A size 30 profile rail, 28 mm wide, lies on its side along the upright front wall of a mild steel box beam. This pad gives it a straight seat there and carries its lower flank. Three pads in a row serve one rail, 1,280 mm from middle to middle. The rail's M8 screws sit on its centre line every 80 mm, the nearest 40 mm either side of the pad's middle, and reach 11 mm past the seat. Runner blocks 60 mm wide pass along the rail, 6 mm clear of the seat. A loaded carriage weighs 290 kg and can pull the rail off its seat with 8.5 kN. The beam itself is neither straight nor flat enough for the rail. Needed: 600 a year.

The pad is milled first, then clamped to a straight jig while it is welded on, so the beam's own bow and twist lie in the seams. I want steel that mills well and welds to the tube. S235 bar does both. The pad is 50 mm wide and 15.5 mm thick, which holds the full 11 mm of screw. Sixteen M8 threads run through it.

Along the lower side stands a datum edge, 4.5 mm high and 11 mm wide. The rail rests on it, so the carriage's weight goes into solid steel and not into screw friction. The edge stays 1.5 mm below the passing blocks. In the corner a relief 4.3 mm wide and 0.5 mm deep lets the milling cutter run out and keeps the rail's corner from riding up.

Each pad is 1,230 mm long, a length our mill takes, and that leaves 50 mm between neighbours.

CAD program (CadQuery, mm):

```python
"""Guide pad."""

import cadquery as cq

# ISO 12090, size 30
RAIL_L = 3800
RAIL_WIDTH = 28
RAIL_PITCH = 80
RAIL_SCREW = 8
GUIDE_PAD = (15.5, 50)
PAD_EDGE = 4.5
RELIEF = (4.3, 0.5)
GUIDE_PAD_L = 1230


def guide_holes(length, pitch):
    count = int((length - 20) // pitch) + 1
    return [(k - (count - 1) / 2) * pitch for k in range(count)]


PAD_HOLES = [(x, 0) for x in guide_holes(RAIL_L, RAIL_PITCH) if abs(x) < GUIDE_PAD_L / 2]

thick, wide = GUIDE_PAD
edge = -RAIL_WIDTH / 2
profile = [
    (thick / 2, -wide / 2),
    (thick / 2, wide / 2),
    (-thick / 2, wide / 2),
    (-thick / 2, edge + RELIEF[0]),
    (-thick / 2 + RELIEF[1], edge + RELIEF[0]),
    (-thick / 2 + RELIEF[1], edge),
    (-thick / 2 - PAD_EDGE, edge),
    (-thick / 2 - PAD_EDGE, -wide / 2),
]

pad = cq.Workplane("YZ").polyline(profile).close().extrude(GUIDE_PAD_L / 2, both=True)
holes = cq.Workplane("XZ").pushPoints(PAD_HOLES).circle(RAIL_SCREW / 2).extrude(thick, both=True)

result = pad.cut(holes)
```
